- Function: ties together two cross members of a robot's load rack, one tie at each side, and steadies the edge of the deck.
- Datum: the rack's lengthwise centre line, at the top of the cross members.
- Cross members: aluminium tubes 25 mm high, with facing sides 285 mm apart. They end 232 mm from the centre line, and their open ends must stay free.
- Deck: a 2 mm sheet lying on the datum height, with its edge 209 mm from the centre line.
- Below: a frame tube with its top 25 mm under the datum, reaching 210 mm out. This part must not rest on it.
- Worst load: 170 N down at mid-length, from a full bin.
- Indoor use; 40 a year.

This is a short, lightly loaded tie between aluminium tubes, so I use aluminium tube as well: 6063-T6, sawn square to 285 mm and TIG welded into the rack. Powder coating follows with the whole rack.

The section is 25 mm wide, 20 mm high, with a 2 mm wall. The outer side lies flush with the cross members' ends at 232 mm, so the inner side is at 207 mm. Past its 2 mm corner radius, the flat top begins right at the deck's edge, so it only steadies the deck there; the cross members carry most of the load. A tube 20 mm wide would start at 212 mm and miss it.

With the top flush, 20 mm of height leaves 5 mm above the frame below, so the member can't rest on it.

Strength is ample. As a simple beam it sees 170 × 285 / 4 = 12 N m, and 12 100 / 920 mm³ gives 13 MPa, low even for metal softened by welding. The wall is set by what welds easily.

CAD program (CadQuery, mm):

```python
"""Rack centre member, along x with z up. The origin is the middle of one end, 219.5 mm beside the rack's centre line and 10 mm below the top of the cross members."""

import cadquery as cq

TUBE_R = 2
MEMBER_W, MEMBER_H, WALL = 25, 20, 2
SLEEVE_W = 45
INNER_SLEEVE_Y = 165
RACK_CENTRE = 2 * INNER_SLEEVE_Y - SLEEVE_W  # a sawn length on its centre line

# A rectangular tube along x from 0.
bore = cq.Workplane("YZ").rect(MEMBER_W - 2 * WALL, MEMBER_H - 2 * WALL).extrude(RACK_CENTRE)

result = (
    cq.Workplane("YZ")
    .rect(MEMBER_W, MEMBER_H)
    .extrude(RACK_CENTRE)
    .edges("|X")
    .fillet(TUBE_R)
    .cut(bore)
)
```
